At the end of each robot arm we need an adapter from our last joint to standard tools, ten a year. The joint ends in a Ø59.9 spigot, 8.5 mm long, standing on a flat shoulder of Ø69. Take that shoulder as datum. The spigot has five conical seats for M4 screws at 0, 60, 120, 240 and 300°, 4.2 mm from the shoulder; a screw that stands 0.3 mm farther from it draws the adapter in with 1.1 kN. The tool side must follow ISO 9409-1-50-4-M6: Ø63 face, Ø31.5 centring recess, four M6 on Ø50, and a 6 mm locating pin on the same circle, midway between two threads. Its face may lie at most 50 mm from the shoulder. The load is 5 kg, centred up to 100 mm beyond the tool face. It works among wet leaves.

Both ends are round and share one axis, so the adapter is turned from 6061-T6 bar and then drilled. The joint end is a Ø60 socket, 9 mm deep, in a Ø72 body. Its 6 mm wall gives the radial M4 screws, 4.5 mm from the rim, 6 mm of thread. With the tool face at 42.5 mm, the load tips the joint with 5 × 9.81 × 0.14 = 7 N m. Five screws at 1.1 kN, on average at least 28 mm from the edge over which the shoulder would tip, hold over 150 N m.

The tool end follows the standard: Ø31.5 recess 6 mm deep, four M6 threads 14 mm deep, and a 6 mm pin hole 7 mm deep. Behind them the inside is opened to Ø50 as far as 22 mm from the shoulder, which saves weight at the arm's tip and leaves 6.5 mm of metal under the threads. A Ø20 hole runs through the middle. The outside tapers from Ø72 to the Ø63 face.

CAD program (build123d, mm):

```python
"""Tool flange."""

from math import cos, radians, sin
from types import SimpleNamespace as Sizes
from build123d import *

DOWN = (Align.CENTER, Align.CENTER, Align.MAX)
LEAD = 0.5  # lead-in chamfer of bores and spigots
BOND = 0.05  # gap of a bonded seat
BEARINGS = {"6804": (20, 32, 7, 23.8), "6805": (25, 37, 7, 28.8), "6004": (20, 42, 12, 27), "6005": (25, 47, 12, 32)}  # bore, outside, width, inner ring
TOOL_REACH = 94
LARGE = Sizes(
    name="Large", barrel=120, port_d=116, port=71, out=69.5, skirt=61.5, seam=59, seam_tilt=0, blend=3,
    cap_d=118, cap_top=82, cap_tilt=0, cap_round=7, band=119, post_r=45, post_angles=(45, 135, 225, 315),
    spigot=96, spigot_length=11, spigot_bore=76, pin=6, pin_length=12, pin_angles=(0, 45, 90, 135, 225, 270, 315), dowel_angles=(67.5, 247.5),
    flange=112, face=64, pilot=2, web=7, pocket=40, pocket_floor=46, way_r=50, way=12, way_angles=(-8, 8), room=112,
    gear=25, gear_d=110, gear_flange=9, gear_pcd=100, gear_body=88, gear_depth=22, gear_rise=21, gear_out=76, out_pcd=57, gear_bore=29,
    stub=35, stub_length=13, screw=5, case_screw=20, out_screw=12, rated=140, peak=204, speed=150, gear_grams=(1150, 420, 160),
    motor=85, stack=23, coil=5.5, rim=2.2, stator_bore=63, rotor_bore=51, torque=2.4, motor_grams=(461, 191),
    hub=56, wall=24, bearing="6805", shaft_bore=18, shaft_end=22, tube=16, ring=44.5, pole=2, chip_r=18.4,
    star=44, clutch=32, clutch_spring=0.8, clutch_force=430,  # the joint's brake slips at 2.3 N m on the motor's shaft, 230 at the joint's output
    board=107, cap_screw=20, lead_r=36, lead_hole=6.5, motor_socket=(44, 270), motor_notch=295, motor_plug="Mini-Fit",
    shaft_sockets={"A": ("XT30", -30, -7), "B": ("XT30", -30, 7), "CAN": ("GH", -22, 18), "wrist": ("Micro-Fit", -42, 0)},
    port_sockets={"A": ("XT30", 31, -7), "B": ("XT30", 31, 7), "CAN": ("GH", 36, 20)})
SMALL = Sizes(
    name="Small", barrel=76, port_d=72, port=51, out=51.5, skirt=46, seam=36, seam_tilt=7, blend=3,
    cap_d=75, cap_top=62, cap_tilt=16, cap_round=5, band=75, post_r=27, post_angles=(60, 180, 300),
    spigot=60, spigot_length=9, spigot_bore=46, pin=4, pin_length=6, pin_angles=(0, 60, 120, 240, 300), dowel_angles=(),  # the gap in the ring of screws clocks the joint
    flange=69, face=48, pilot=1.5, web=6, pocket=36, pocket_floor=28, way_r=30, way=9.5, way_angles=(0,), room=70,
    gear=14, gear_d=70, gear_flange=6, gear_pcd=62, gear_body=52, gear_depth=14, gear_rise=15, gear_out=45, out_pcd=34, gear_bore=14,
    stub=20, stub_length=10, screw=3, case_screw=12, out_screw=10, rated=14, peak=36, speed=180, gear_grams=(290, 100, 45),
    motor=50, stack=14, coil=4, rim=1.6, stator_bore=35, rotor_bore=26, torque=0.42, motor_grams=(112, 49),
    hub=31, wall=13, bearing="6804", shaft_bore=14, shaft_end=18, tube=12, ring=34.5, pole=1.5, chip_r=13.5,
    star=33, clutch=26, clutch_spring=0.45, clutch_force=110,  # the joint's brake slips at 0.48 N m on the motor's shaft, 48 at the joint's output
    board=66, cap_screw=8, lead_r=21, lead_hole=5.5, motor_socket=(26, 240), motor_notch=265, motor_plug="VH",
    shaft_sockets={"wrist": ("Micro-Fit", -21, 11), "CAN": ("GH", -15, -2)}, port_sockets={"wrist": ("Micro-Fit", -12, 20.5), "CAN": ("GH", 19.5, 10.5)})
POST_HEIGHT = 13
BOARD_T = 1.6
BRAKE_BODY = (13, 10, 9)
STAR_T = 2
CLUTCH_WASHER = 1
CLUTCH_SPRING = 2
CLIP_GROOVE = (0.5, 1.3)
CLIP_LAND = 1.8
WAVE_GAP = 1
TUBE_BUSH = (1, 4, 3)
BRAKE_NOTCH = 95
for J in (LARGE, SMALL):  # heights along the axis, from the output to the board
    J.seat = J.gear_rise - J.face
    J.gear_end = J.seat + J.gear_depth
    J.rotor_z = J.gear_end + J.stub_length
    J.stack_z = J.rotor_z + 2
    J.lip = J.wall + BEARINGS[J.bearing][2] + WAVE_GAP
    J.floor = J.lip + 2
    J.star_z = J.floor + (BRAKE_BODY[2] - STAR_T) / 2
    J.clutch_z = J.star_z - 2 * CLUTCH_WASHER - CLUTCH_SPRING
    J.clip_z = J.star_z + STAR_T + CLUTCH_WASHER
    J.ring_z = J.clip_z + CLIP_GROOVE[1] + CLIP_LAND
    J.board_z = J.floor + POST_HEIGHT
    J.board_top = J.board_z + BOARD_T
    J.magnet_z = J.board_top + TUBE_BUSH[0] + 0.5
    J.cap_seat = J.board_top + POST_HEIGHT + J.cap_screw - 5
    J.groove = J.shaft_end - 2 * CLIP_GROOVE[0]
    J.board_hole, J.magnet = J.tube + 2 * TUBE_BUSH[0] + BOND, J.tube + 2 * TUBE_BUSH[1]
    J.brake_r = J.star / 2 + 2.5 + BRAKE_BODY[0] / 2
    J.brake_socket = (J.board / 2 - 12, BRAKE_NOTCH)
    J.plate = J.out - J.face + J.pilot
TOOL_LENGTH = TOOL_REACH - SMALL.out
TOOL_FACE, TOOL_PCD, TOOL_RECESS, DOWEL = 63, 50, 31.5, 6  # ISO 9409-1-50-4-M6
DOWEL_SEAT, DOWEL_SLIP, DOWEL_PCD = 7, 6.02, 86  # depth where a dowel is pressed in; the reamed hole that it enters; their circle in a large joint


def outline(*points):
    """Half section of a round piece, from its (diameter, z) corners; a third number chamfers that corner."""
    corners = []
    for k, (d, z, *edge) in enumerate(points):
        here = Vector(d / 2, z)
        near = (points[k - 1], points[(k + 1) % len(points)])
        corners += [here + (Vector(n[0] / 2, n[1]) - here).normalized() * edge[0] for n in near] if edge else [here]
    with BuildSketch(Plane.XZ) as half:
        Polygon(*corners, align=None)
    return half.sketch


def polar(r, angle, centre=(0, 0)):
    return centre[0] + r * cos(radians(angle)), centre[1] + r * sin(radians(angle))


def circle_of(pcd, count, z=0, start=0, under=False):
    """Places on a bolt circle; each looks out of the face that it lies on."""
    return [Pos(*polar(pcd / 2, start + 360 * k / count), z) * Rot(180 * under, 0, 0) for k in range(count)]


def round_about(d, z, angles):
    """Places on a cylinder that look outward."""
    return [Rot(0, 0, a) * Pos(d / 2, 0, z) * Rot(0, 90, 0) for a in angles]


def drill(places, d, depth):
    with Locations(*places):
        Cylinder(d / 2, depth, align=DOWN, mode=Mode.SUBTRACT)


def pins_of(j, d):
    """The cone-point set screws in a socket's wall."""
    return round_about(d, j.spigot_length / 2, j.pin_angles)


def dowels_of(j, z):
    return [Pos(*polar(DOWEL_PCD / 2, a), z) for a in j.dowel_angles]


def socket_holes(j, socket, d):
    """Tapped holes in the wall of a socket, whose outside is d, and dowel holes in its floor."""
    drill([socket * p for p in pins_of(j, d)], j.pin, (d - j.spigot) / 2 + 1)
    if j.dowel_angles:
        drill([socket * p * Rot(180, 0, 0) for p in dowels_of(j, j.spigot_length)], DOWEL_SLIP, DOWEL)


TOOL_DOWEL = Pos(TOOL_PCD / 2, 0, TOOL_LENGTH)

j = SMALL
with BuildPart() as flange:
    revolve(outline((j.spigot, 0, LEAD), (j.port_d, 0, LEAD), (j.port_d, TOOL_LENGTH - 9), (j.port_d - 3, TOOL_LENGTH - 3), (TOOL_FACE, TOOL_LENGTH), (TOOL_RECESS, TOOL_LENGTH, LEAD),
                    (TOOL_RECESS, TOOL_LENGTH - 6), (20, TOOL_LENGTH - 6), (20, 22), (j.spigot_bore + 4, 22), (j.spigot_bore + 4, j.spigot_length), (j.spigot, j.spigot_length)), Axis.Z)
    drill(circle_of(TOOL_PCD, 4, TOOL_LENGTH, 45), 6, 14)
    drill([TOOL_DOWEL], DOWEL, DOWEL_SEAT)
    socket_holes(j, Location(), j.port_d)

result = flange.part
```
